The upper body of a pneumatic gripper guides two sliding jaws and carries the levers that drive them. Take the centre of its underside as datum, X along the travel. Below sits a cylinder block with M2 screws at x = ±10.2 mm, reaching 3 mm up, 2 mm dowels at (10.2, 6.5) and (−10.2, −6.5), standing 2.5 mm proud, and a neck 7.9 mm across and 2.1 mm high round a 4.44 mm rod. The jaws are 10 mm wide with undersides at z = 9.6, and run on 2 mm hardened pins at y = ±5.3, z = 11.1. Levers 3.5 mm thick turn at x = ±5.85, z = 7 on 2.98 mm screws with M2.5 ends, loaded up to 236 N; these screws must also take up the jaws' side play. End guards use M1.6 screws at y = ±7, z = 5 and 1.4 mm pegs at z = 8.5. A cover hooks under the pins at mid-length. A side bracket is located by two 2.5 H8 holes in the front (−Y), at x = −6.55 and 3.45, z = 1.9. Low mass matters, and 3,000 are made a year.

The walls must hold the pins firmly, yet bend by hundredths of a millimetre to set the play. A single block of 6061-T6, 25 × 17 × 13 mm, does both: a 3.7 mm lever slot stops 3 mm above the underside, and the floor left there is the spring. The M2 threads go into that floor region, so the walls stay free.

Each pin seat wraps 203° of its pin, which therefore cannot leave sideways. It is reamed at 2.02 mm as a whole hole before the 10.2 mm channel opens it, and hard anodising then closes it to a tight fit. The same coat would take 0.025 mm off the 3 mm pivot holes too and leave 2.975 mm, too tight for their 2.98 mm screws. The pivot, dowel and side holes and all threads are therefore plugged before anodising. They stay bare and keep their machined size, which leaves the pivot screws 0.02 mm of play.

The pivots pass through 3 mm holes in the front wall. In the back wall a plain seat comes first, then an M2.5 thread, so the shank bears on both sides of the lever. Counterbores 1.8 mm deep sink the heads. Pockets 3.4 mm wide leave room for the cover's hooks round the pins. Milling suits so many accurate holes from five sides.

The part in CadQuery (millimetres):

```python
"""Guide head."""

from math import radians, tan
import cadquery as cq

EDGE_R = 0.5  # rounding of the body's edges
LEAD = 0.3  # lead-in of bores and shafts
M1_6 = (1.6, 0.35)
M2 = (2, 0.4)
M2_5 = (2.5, 0.45)
JOIN_X, DOWEL_Y = 10.2, 6.5
BODY_SCREWS = [(JOIN_X, 0), (-JOIN_X, 0)]  # in the floor of the lever slot, so that the walls stay free to be set
DOWELS = [(JOIN_X, DOWEL_Y), (-JOIN_X, -DOWEL_Y)]
BODY_THREAD, BODY_DEPTH = 3.7, 4.4  # in the head
DOWEL_SLIP_D, DOWEL_SLIP_H = 2.03, 2.7  # in the head
REAM_ROOM = 0.5  # a blind reamed hole is drilled so much deeper
HEAD_L, HEAD_W, HEAD_H = 25, 17, 13
HEAD_BEVEL = 1
CHANNEL_W, CHANNEL_Z = 10.2, 9.4
LEVER_SLOT_W, LEVER_SLOT_Z = 3.7, 3  # the floor under it is the walls' spring
GUIDE_Y, GUIDE_Z = 5.3, 11.1  # each seat wraps more than half of its rod
GUIDE_D = 2
GUIDE_SEAT_D = 2.02  # as reamed; the hard anodising closes it to 1.995, so that the rod is about 0.01 tight in a hard seat
PIVOT_X, PIVOT_Z = 5.85, 7
PIVOT_D = 3  # as reamed; plugged before the hard anodising, like the dowel and side holes and all threads
PIVOT_CBORE_D = 5
PIVOT_SEAT_Y = 5.1  # the plain seat in the back wall ends here and the thread begins
SIDE_HOLE_D, SIDE_HOLE_Z = 2.5, 1.9  # 2.5 H8, to locate a side bracket
SIDE_HOLE_XS = (-6.55, 3.45)
SIDE_HOLE_DEPTH = 4.2
ROD_CLEAR_D = 5
NECK_SEAT_D, NECK_SEAT_H = 8, 2.2  # takes the flange's neck
CLIP_POCKET_W, CLIP_POCKET_Y, CLIP_POCKET_R = 3.4, 7, 0.5  # round each guide rod, under the cover; its back wall keeps the hook on the rod
PIVOT_HEAD_H = 1.8
CAP_SCREW_Y, CAP_SCREW_Z = 7, 5
CAP_THREAD = 3.4
CAP_DEPTH = 4
PILOT_Z = 8.5
PILOT_HOLE_D, PILOT_HOLE_L = 1.5, 1.5


def face_plane(origin, outward):
    """A plane on an outer face, for the holes that are drilled into it."""
    return cq.Plane(origin=origin, normal=outward)


def drilled(d, depth, point=140, mouth=0.0, thread=None):
    """The room of a blind hole below z = 0: drill point, broken mouth and, with thread = (major diameter, depth), its tapped part."""
    top = thread[0] / 2 if thread else d / 2
    side = [(top + mouth, 0), (top, -mouth)] if mouth else [(top, 0)]
    if thread:
        side += [(top, -thread[1]), (d / 2, -thread[1])]
    profile = [(0, 0), *side, (d / 2, -depth), (0, -depth - d / 2 / tan(radians(point / 2)))]
    return cq.Workplane("XZ").polyline(profile).close().revolve(360, (0, 0, 0), (0, 1, 0)).val()


def tapped(thread, length, depth):
    """A blind tapped hole below z = 0."""
    return drilled(thread[0] - thread[1], depth, thread=(thread[0], length))


HEAD_OUTLINE = [(-HEAD_W / 2, 0), (HEAD_W / 2, 0), (HEAD_W / 2, HEAD_H - HEAD_BEVEL), (HEAD_W / 2 - HEAD_BEVEL, HEAD_H),
                (HEAD_BEVEL - HEAD_W / 2, HEAD_H), (-HEAD_W / 2, HEAD_H - HEAD_BEVEL)]

cap_hole, pilot_hole = tapped(M1_6, CAP_THREAD, CAP_DEPTH), drilled(PILOT_HOLE_D, PILOT_HOLE_L, mouth=LEAD)
body_hole, dowel_hole = tapped(M2, BODY_THREAD, BODY_DEPTH), drilled(DOWEL_SLIP_D, DOWEL_SLIP_H + REAM_ROOM, mouth=LEAD)
side_hole = drilled(SIDE_HOLE_D, SIDE_HOLE_DEPTH)

head = (
    cq.Workplane("YZ")
    .polyline(HEAD_OUTLINE).close()
    .extrude(HEAD_L / 2, both=True)
    .faces("<X or >X").edges().fillet(EDGE_R)
)

# Jaw channel, lever slot and the seats of the guide rods
channel = (
    cq.Workplane("YZ")
    .polyline([
        (-LEVER_SLOT_W / 2, LEVER_SLOT_Z), (LEVER_SLOT_W / 2, LEVER_SLOT_Z),
        (LEVER_SLOT_W / 2, CHANNEL_Z), (CHANNEL_W / 2, CHANNEL_Z),
        (CHANNEL_W / 2, HEAD_H - LEAD), (CHANNEL_W / 2 + LEAD, HEAD_H),
        (-CHANNEL_W / 2 - LEAD, HEAD_H), (-CHANNEL_W / 2, HEAD_H - LEAD),
        (-CHANNEL_W / 2, CHANNEL_Z), (-LEVER_SLOT_W / 2, CHANNEL_Z),
    ])
    .close()
    .extrude(HEAD_L, both=True)
)
guide_seats = (
    cq.Workplane("YZ")
    .pushPoints([(GUIDE_Y, GUIDE_Z), (-GUIDE_Y, GUIDE_Z)])
    .circle(GUIDE_SEAT_D / 2)
    .extrude(HEAD_L, both=True)
)
head = head.cut(channel).cut(guide_seats)

# Underside: way for the rod, seat for the flange's neck, screws and dowels
rod_way = (
    cq.Workplane("XZ")
    .polyline([
        (0, 0), (NECK_SEAT_D / 2 + LEAD, 0), (NECK_SEAT_D / 2, LEAD), (NECK_SEAT_D / 2, NECK_SEAT_H),
        (ROD_CLEAR_D / 2, NECK_SEAT_H), (ROD_CLEAR_D / 2, HEAD_H), (0, HEAD_H),
    ])
    .close()
    .revolve(360, (0, 0, 0), (0, 1, 0))
)
head = head.cut(rod_way)
for p in BODY_SCREWS:
    head = head.cut(body_hole.moved(face_plane((*p, 0), (0, 0, -1)).location))
for p in DOWELS:
    head = head.cut(dowel_hole.moved(face_plane((*p, 0), (0, 0, -1)).location))

# Front: pivots, threaded in the back wall, and the side holes
pivots = [(PIVOT_X, 0), (-PIVOT_X, 0)]
front = cq.Workplane("XZ", origin=(0, -HEAD_W / 2, PIVOT_Z))
head = (
    head.copyWorkplane(front)
    .pushPoints(pivots)
    .cboreHole(PIVOT_D, PIVOT_CBORE_D, PIVOT_HEAD_H, HEAD_W / 2 + PIVOT_SEAT_Y)
)
head = head.copyWorkplane(front).pushPoints(pivots).hole(M2_5[0], HEAD_W)
head = (
    head.copyWorkplane(cq.Workplane("XZ", origin=(0, PIVOT_HEAD_H - HEAD_W / 2, PIVOT_Z)))
    .pushPoints(pivots)
    .cskHole(PIVOT_D, PIVOT_D + 2 * LEAD, 90, PIVOT_D)
)
for x in SIDE_HOLE_XS:
    head = head.cut(side_hole.moved(face_plane((x, -HEAD_W / 2, SIDE_HOLE_Z), (0, -1, 0)).location))

# Ends: screws and pilots of the caps, lead-ins for the guide rods
for s in (1, -1):
    for y in (CAP_SCREW_Y, -CAP_SCREW_Y):
        head = head.cut(cap_hole.moved(face_plane((s * HEAD_L / 2, y, CAP_SCREW_Z), (s, 0, 0)).location))
        head = head.cut(pilot_hole.moved(face_plane((s * HEAD_L / 2, y, PILOT_Z), (s, 0, 0)).location))
    end = cq.Plane(origin=(s * HEAD_L / 2, 0, GUIDE_Z), xDir=(0, 1, 0), normal=(s, 0, 0))
    head = (
        head.copyWorkplane(cq.Workplane(end))
        .pushPoints([(GUIDE_Y, 0), (-GUIDE_Y, 0)])
        .cskHole(GUIDE_SEAT_D, GUIDE_SEAT_D + 2 * LEAD, 90, GUIDE_D)
    )

# Top: pockets for the cover's legs
clip_pockets = (
    cq.Workplane("XY", origin=(0, 0, CHANNEL_Z))
    .rect(CLIP_POCKET_W, 2 * CLIP_POCKET_Y)
    .extrude(HEAD_H)
    .edges("|Z").fillet(CLIP_POCKET_R)
)
head = head.cut(clip_pockets)

result = head
```
